Five times in each of its turns, this slow cam lets a pool cleaner's left wheel run backward, which turns the cleaner. It rides on a fixed 6.35 mm shaft and is driven by a gear's 12-tooth pinion (module 1.125, shifted by 0.3), which stands 6.4 mm out of that gear's face. From this face, the follower, a roller 12 mm across, spans 16.4 to 24.4 mm, and a wall stands at 26.5 mm.

For straight running the roller's centre is held 42 mm from the shaft. For reversing it must come 3.8 mm nearer, where the follower has its own stop. Springs press it inward with 27 to 41 N. The five turns should reach 240, 420, 330, 450 and 300 degrees, with equal straight runs between. Each degree takes 0.043 degrees of cam, and play in the drive adds 150 degrees to every turn. Flooded, no grease, 50,000 a year.

The roller's place sets the lands at 36 mm radius. Between them are five notches. They are 4.5 mm deep, so that the roller hangs clear of the floor and the follower rests on its own stop.

The roller runs down a flank of 50 degrees and up one of 35. The gentler one is where the cam must push against the springs: 41 N x tan 35° x 42 mm is 1.2 N m at most. Both flanks together use up 140 degrees of each turn, and play another 150. What is left sets each notch's length. For the 240 degree turn nothing is left: it is 50 degrees less than flanks and play use up. In a notch shorter by these 50 x 0.043 = 2.2 degrees, the roller would meet both flanks and stop about 0.65 mm short of its full travel, and the wheel's reverse gear would mesh too shallowly. So this notch is as long as the full 3.8 mm needs, and the roller just touches both flanks as the follower reaches its stop.

Its turn thus grows to 140 + 150 = 290 degrees and misses the 240 asked for. A steeper ramp is no way out: it takes about 88 of the flanks' 140 degrees, and to save 50 of them it would have to rise at 58 degrees or more, which needs 41 N x tan 58° x 42 mm = 2.8 N m instead of 1.2. The lead engineer must choose before the cam is made: either 290 degrees will do here, or the play in the drive comes down from 150 to 240 - 140 = 100 degrees. With less play this notch stays as it is, and the other four become 2.2 degrees longer.

Acetal suits the wet roller and shaft. The disc is 7 mm wide but hollowed to a rim and web of 2.5 mm, so that the profile keeps its shape. A long hub reaches back over the pinion as a splined socket, so no separate coupling is needed.

The boss round the shaft has a radius of 5.7 mm at its foot, and the ring-shaped pocket there starts at the same radius. Cut in to 5.5 mm, the pocket would leave an undercut of 0.2 mm, and the cam would catch on its mould's core.

CAD program (FreeCAD, mm):

```python
"""Cam. z = 0 is the end of the hub, which takes the last reduction gear's pinion as a spline; it lies 0.2 mm off that gear's face, and z points away from the gear."""

import math
import FreeCAD as App
import Part
from FreeCAD import Vector

WALL = 2.5
DRAFT = 0.6  # degrees
PLAY = 0.2  # of a moulded running fit
TYRE_R = 105
TRACK = 266
RIM_Z = -11
MODULE = 1.125
PINION_T = 12
DRIVE_T = 29
REDUCTION_T = 38
SHIFT = 0.3
WHEEL_MODULE = 1
SHAFT_T = 10
RING_T = 158
INNER_T = 129
BACKLASH, MESH_ALLOWANCE = 0.2, 0.15  # the shafts lie deeper in the ring gears by the play that springs and tooth forces take up
SHAFT_Y = WHEEL_MODULE * (RING_T - SHAFT_T) / 2 + MESH_ALLOWANCE
PIN_BORE = 6.5
WHEEL_RATIO = DRIVE_T / PINION_T * RING_T / SHAFT_T
CAM_RATIO = (REDUCTION_T / PINION_T) ** 6
STACK_X, STACK_PITCH, STACK_W, STACK_L = -38, 5.8, 5, 11.4
SHAFT_END_X = 135
MESH_X = (TRACK / 2 + RIM_Z + SHAFT_END_X) / 2
BALL_X = 36
CAM_R, CAM_X, CAM_W, CAM_HUB_D = 36, -89, 7, 20
TURNS = (240, 420, 330, 450, 300)  # asked of the five notches, in degrees of the cleaner; the first gives 290, the least with this play
PLAY_TURN = 150  # of each turn: as the roller drops, the springs throw the cam ahead through the play of slide, spline and gears
DROP_ANGLE, RAMP_ANGLE, RAMP_TURN = 50, 35, 140  # the flanks that the roller runs down and up, and what the cleaner turns by meanwhile
ROLLER_D = 12
SLIDE_X = -99.6
SWING = SHAFT_Y - WHEEL_MODULE * (INNER_T + SHAFT_T) / 2  # of the left pinion, from ring gear to inner gear
STROKE = round(SWING * (BALL_X - SLIDE_X) / (BALL_X + MESH_X), 1)
SADDLE_X = 98.5


def polar(radius, angle):
    return Vector(radius * math.cos(math.radians(angle)), radius * math.sin(math.radians(angle)), 0)


def line(a, b):
    return Part.LineSegment(a, b).toShape()


def arc(a, b, c):
    return Part.Arc(a, b, c).toShape()


def rounded_edges(points, radii):
    """Lines through the points, with an arc of the given radius in each corner."""
    turns = []
    for k, (point, radius) in enumerate(zip(points, radii)):
        if radius <= 0:
            turns.append((point, None, point))
            continue
        back, on = (points[k - 1] - point).normalize(), (points[k + 1] - point).normalize()
        half = back.getAngle(on) / 2
        leg = radius / math.tan(half)
        turns.append((point + back * leg, point + (back + on).normalize() * (radius / math.sin(half) - radius), point + on * leg))
    edges = []
    for k, (start, middle, end) in enumerate(turns):
        if middle is not None:
            edges.append(arc(start, middle, end))
        if k < len(turns) - 1:
            edges.append(line(end, turns[k + 1][0]))
    return edges


def moved_in(corners, inset):
    """The points and radii of an outline whose sides are moved inward."""
    points = [Vector(c[0], c[1], 0) for c in corners]
    ways = [(b - a).normalize() for a, b in zip(points, points[1:] + points[:1])]
    hand = math.copysign(1, sum(a.cross(b).z for a, b in zip(points, points[1:] + points[:1])))
    moved, radii = [], []
    for k, corner in enumerate(corners):
        sine = ways[k - 1].cross(ways[k]).z * hand
        moved.append(points[k] + (ways[k] - ways[k - 1]) * (inset / sine))
        radii.append(max(corner[2] - math.copysign(1, sine) * inset, 0.3) if len(corner) > 2 else 0)
    return moved, radii


def rise(diameter, start, end, draft=DRAFT):
    """A round boss along z from start to end; it narrows toward the end by the draft."""
    height = abs(end - start)
    lean = height * math.tan(math.radians(draft))
    return Part.makeCone(diameter / 2, diameter / 2 - lean, height, Vector(0, 0, start), Vector(0, 0, math.copysign(1, end - start)))


def tooth_outline(module, teeth, tip, root, shift=0.0, thin=0.0):
    """Involute teeth of 20 degrees between two radii, one centred on x; each is thinner than nominal by thin."""
    pressure, pitch = math.radians(20), module * teeth / 2
    base = pitch * math.cos(pressure)
    involute = lambda angle: math.tan(angle) - angle
    at_base = (module * (math.pi / 2 + 2 * shift * math.tan(pressure)) - thin) / (2 * pitch) + involute(pressure)
    half = lambda r: math.degrees(at_base - involute(math.acos(min(base / r, 1))))
    low = max(base, root)
    edges = []
    for k in range(teeth):
        middle = 360 * k / teeth
        point = lambda r, side, at=middle: polar(r, at + side * half(r))
        for side in (-1, 1):
            flank = [arc(*[point(r, side) for r in (low, (low + tip) / 2, tip)][::-side])]
            foot = [line(*[point(root, side), point(low, side)][::-side])] if low > root else []
            edges += foot + flank + [line(point(tip, -1), point(tip, 1))] if side < 0 else flank + foot
        edges.append(line(point(root, 1), point(root, -1, middle + 360 / teeth)))
    return Part.Wire(edges)


def spur(teeth, start, end, shift=0.0, thin=BACKLASH / 2, room=0.0):
    """Teeth of the turbine's gear trains; room makes them a socket for the same teeth."""
    pitch = MODULE * (teeth / 2 + shift)
    tip, root = pitch + MODULE * (0.85 if shift > 0 else 1) + room, pitch - 1.25 * MODULE + room
    face = Part.Face(tooth_outline(MODULE, teeth, tip, root, shift, thin - 2 * room))
    return face.extrude(Vector(0, 0, end - start)).translated(Vector(0, 0, start))


def bore(start, end, diameter=PIN_BORE, land=15):
    """A running bore with a lead-in at each end; what exceeds the land is drafted."""
    r, lead = diameter / 2, max(0.4, (end - start - land) / 2)
    return Part.makeCylinder(r, end - start - 2 * lead, Vector(0, 0, start + lead)).multiFuse([
        Part.makeCone(r + 0.4, r, lead, Vector(0, 0, start)),
        Part.makeCone(r, r + 0.4, lead, Vector(0, 0, end - lead)),
    ])


def groove(inner, outer, face, floor):
    """A ring-shaped pocket in a face, drafted on both walls."""
    depth = face - floor
    lean = depth * math.tan(math.radians(1))
    ring = Part.makeCone(outer - lean, outer, depth, Vector(0, 0, floor))
    ring = ring.cut(Part.makeCone(inner + lean, inner, depth, Vector(0, 0, floor))).Solids[0]
    return ring.makeFillet(0.5, [e for e in ring.Edges if e.BoundBox.ZMax < floor + 0.01])


def cam_outline(inset=0.0, z=0.0):
    """Five equal lands for the straight runs, and five notches as long as their turns ask, but never too short for the full stroke. In each the slide lies on its stop, clear of the floor."""
    per_turn = TRACK / (1 + RING_T / INNER_T) / TYRE_R / (CAM_RATIO / WHEEL_RATIO)  # cam degrees for a degree of the cleaner
    dwells = [per_turn * max(turn - RAMP_TURN - PLAY_TURN, 0) for turn in TURNS]
    between, notches = (360 - sum(dwells)) / len(TURNS), []
    rim, rounding = CAM_R - inset, 2
    for k, dwell in enumerate(dwells):
        corners = []
        for side, angle in ((-1, DROP_ANGLE), (1, RAMP_ANGLE)):
            touch = polar(CAM_R + ROLLER_D / 2 - STROKE, dwell / 2) - polar(ROLLER_D / 2, dwell / 2 - angle)
            deeper = (ROLLER_D / 2 - polar(ROLLER_D / 2, angle).x + 0.7) / polar(1, angle).y
            floor, mouth = (touch + polar(reach, dwell / 2 + 90 - angle) for reach in (-deeper, 12))
            corners += [(floor.x, side * floor.y, 1.5), (mouth.x, side * mouth.y)][::side]
        points, radii = moved_in(corners, -inset)
        place = App.Rotation(Vector(0, 0, 1), between * (k + 0.5) + sum(dwells[:k]) + dwell / 2)
        points = [place.multVec(p) for p in points]
        # the arcs that round the notch's mouth into the rim, each from flank to rim
        mouths = []
        for side, mouth, floor in ((-1, points[0], points[1]), (1, points[3], points[2])):
            way = (mouth - floor).normalize()
            normal = Vector(0, 0, side).cross(way)
            foot = floor + normal * rounding
            along = foot.dot(way)
            centre = foot + way * (math.sqrt(along ** 2 - foot.dot(foot) + (rim - rounding) ** 2) - along)
            outward = centre * (1 / (rim - rounding))
            mouths.append((centre - normal * rounding, centre + (outward - normal).normalize() * rounding, outward * rim))
        first, last = mouths
        edges = [arc(*first[::-1])] + rounded_edges([first[0], points[1], points[2], last[0]], radii) + [arc(*last)]
        notches.append((first[2], edges, last[2]))
    outline = []
    for k, (_, edges, leave) in enumerate(notches):
        enter = notches[(k + 1) % len(notches)][0]
        outline += edges + [arc(leave, (leave + enter).normalize() * rim, enter)]
    return Part.Wire(outline).translated(Vector(0, 0, z))


start = STACK_X - 5 * STACK_PITCH - STACK_W - PLAY
web, end, socket = start - CAM_X, start + SADDLE_X - 0.4, STACK_L - STACK_W

cam = Part.makeLoft([cam_outline(0, web), cam_outline(0.08, web + CAM_W)], True, True)
cam = cam.cut(Part.makeLoft([cam_outline(WALL + 0.08, web + WALL), cam_outline(WALL, web + CAM_W)], True, True))
cam = cam.fuse(rise(CAM_HUB_D + 0.6, web, 0)).removeSplitter()
cam = cam.fuse(rise(11.4, web + WALL, end)).removeSplitter()
cam = cam.cut(groove(5.7, 7.9, web + WALL, socket + WALL))  # from the boss's foot, without an undercut
cam = cam.cut(spur(PINION_T, 0, socket, SHIFT, room=0.08))
cam = cam.cut(bore(socket, end))

result = cam.removeSplitter()
Part.show(result)
```
